- Yearly need: 300. It closes the front, left and back of a wafer pre-aligner's housing, and comes off for service.
- Datum: the housing's vertical axis, and the shelf as height 0 (mm).
- The housing's outline here runs from (56, −147.9) round corners centred at (56, −99.9), radius 48; (−67, −51.4), radius 55; and (−76, 1), radius 46; then along y 47 to x 42.
- It lies on two rims whose faces are 3 inside that outline, at heights 3 to 22 and 140 to 158.
- M3 threads in the rims at heights 17 and 145, at (−55, 44), (32, 44) and (−119, −35).
- The base's foot ends at 3 below it; the top plate begins at 158 above.
- The neighbouring cover begins at x 56 in front and x 42 behind. Behind each edge it has a pocket 4.8 long and 1.2 deep.
- No load but hands. Wiped with alcohol.

One strip of 1 mm stainless 304 covers all three sides, laser-cut flat and then rolled at its three corners. Sheet suits a wall of constant height, and brushed stainless stands wiping without a coat.

- The strip is 154.2 high, which leaves 0.4 to the foot and to the top plate.
- Its inner face lies on the rims, so the outer corner radii come to 46, 53 and 44.
- Both ends run 4 past the seams into the neighbour's pockets. They hide the joint and hold the ends in without screws there.
- Both ends point along +x, so the cover slides on from the left in one movement.
- Six 3.4 holes take the M3 screws, three at each rim.

The model, in FreeCAD:

```python
"""Side cover."""

import math
import FreeCAD as App
import Part
from FreeCAD import Vector

RIGHT, LEFT, FRONT, SLANT = 104, 122, 125, 18.5
BACK = 47
R_NEAR, R_BACK, R_FAR, R_LEFT = 48, 62, 46, 55
TOP_Z = 162
TOP_T = 4
WALL, SHEET, SEAM = 3, 1, 0.4  # the side cover lies flush with the inside of the end cover
FOOT_T = 3
TUCK = 4  # the side cover's ends lie under the end cover
COVER_SCREW_Z = (17, 145)
SIDE_SCREWS_X, SIDE_SCREW_Y = (-55, 32), -35  # at the back and on the left
CEILING_Z = TOP_Z - TOP_T
CLEAR = {2: 2.4, 2.5: 2.9, 3: 3.4, 4: 4.5, 5: 5.5, 6: 6.6}


def bore(at, way, d, depth):
    """A hole's cylinder, sunk into a face whose outward normal is way."""
    return Part.makeCylinder(d / 2, depth, at, -way)


def corner_centre(x, r):
    """Centre of a corner of radius r that is tangent to the slanted front."""
    return (x, -(FRONT - r + x * math.sin(math.radians(SLANT))) / math.cos(math.radians(SLANT)))


NEAR_C, LEFT_C = corner_centre(RIGHT - R_NEAR, R_NEAR), corner_centre(R_LEFT - LEFT, R_LEFT)
BACK_C, FAR_C = (RIGHT - R_BACK, BACK - R_BACK), (R_FAR - LEFT, BACK - R_FAR)
# the side cover's corners, clockwise from the near seam to the back seam
CORNERS = [(NEAR_C, R_NEAR, -90, -90 - SLANT), (LEFT_C, R_LEFT, 270 - SLANT, 180), (FAR_C, R_FAR, 180, 90)]
COVER_Z = (FOOT_T + SEAM, CEILING_Z - SEAM)


def side_screws(z, inset):
    return [
        *[(Vector(x, BACK - inset, z), Vector(0, 1, 0)) for x in SIDE_SCREWS_X],
        (Vector(inset - LEFT, SIDE_SCREW_Y, z), Vector(-1, 0, 0)),
    ]


def on_arc(centre, r, angle):
    a = math.radians(angle)
    return Vector(centre[0] + r * math.cos(a), centre[1] + r * math.sin(a), COVER_Z[0])


def plan(inset):
    """The housing's outline between the ends of the two tucks, moved inward."""
    first = Vector(NEAR_C[0] + TUCK, NEAR_C[1] - R_NEAR + inset, COVER_Z[0])
    last = Vector(BACK_C[0] + TUCK, BACK - inset, COVER_Z[0])
    edges = []
    at = first
    for centre, r, start, end in CORNERS:
        a, middle, b = [on_arc(centre, r - inset, angle) for angle in (start, (start + end) / 2, end)]
        edges.append(Part.LineSegment(at, a).toShape())
        edges.append(Part.Arc(a, middle, b).toShape())
        at = b
    edges.append(Part.LineSegment(at, last).toShape())
    return edges, first, last


outer, outer_first, outer_last = plan(WALL - SHEET)
inner, inner_first, inner_last = plan(WALL)
profile = Part.Wire([
    *outer,
    Part.LineSegment(outer_last, inner_last).toShape(),
    *reversed(inner),
    Part.LineSegment(inner_first, outer_first).toShape(),
])
cover = Part.Face(profile).extrude(Vector(0, 0, COVER_Z[1] - COVER_Z[0]))
holes = [bore(at, way, CLEAR[3], SHEET) for z in COVER_SCREW_Z for at, way in side_screws(z, WALL - SHEET)]

result = cover.cut(holes)
Part.show(result)
```
